An inductive sensor on a robot's tool changer checks that a tool is present. The tool's plate is aluminium, which this sensor does not count, so it needs something of its own to see.
- The sensor needs a magnetic steel face at least 8 mm across, no more than 1 mm below the robot's flange. The flange stops 1 mm above the plate's top and must not touch the part.
- Place in the plate: a round seat 12.5 mm across and 2.3 mm deep, with a 6 mm blind hole going 10 mm further down from its floor.
- It must stay put through some 200 tool changes a day without a screw or glue.
- Splash water; rust would creep over the face.
- 800 a year, two to a plate.

Rust and magnetism together settle the material: 430 is a stainless steel that a magnet attracts, where the common 304 hardly responds. It is turned from bar in one go and passivated.

The head is 11 mm across and 3 thick. From a seat 2.3 deep it stands 0.7 above the plate, so the sensor finds it 0.3 below the flange and nothing touches. A 1 mm chamfer round the top leaves a flat face of 9 mm, more than the 8 asked for.

The shank is 6.03 in a 6 mm hole, a press fit of 0.03, and 8 long in a hole of 10, so the head lands on its seat before the shank finds the bottom. A 0.5 chamfer starts it in the hole. The head leaves 0.75 all round in its seat, so only the shank has to be held to a fit.

The model, in build123d:

```python
"""Sensor target."""

from build123d import *

EDGE = 0.5
TARGET_TIGHT = 0.03
TARGET_D = 11
TARGET_H = 3
TARGET_SHANK, TARGET_LENGTH = 6, 8
UP = (Align.CENTER, Align.CENTER, Align.MIN)
DOWN = (Align.CENTER, Align.CENTER, Align.MAX)

with BuildPart() as target:
    Cylinder(TARGET_D / 2, TARGET_H, align=UP)
    Cylinder((TARGET_SHANK + TARGET_TIGHT) / 2, TARGET_LENGTH, align=DOWN)
    chamfer(target.edges().sort_by(Axis.Z)[-1], 2 * EDGE)
    chamfer(target.edges().sort_by(Axis.Z)[0], EDGE)

result = target.part
```
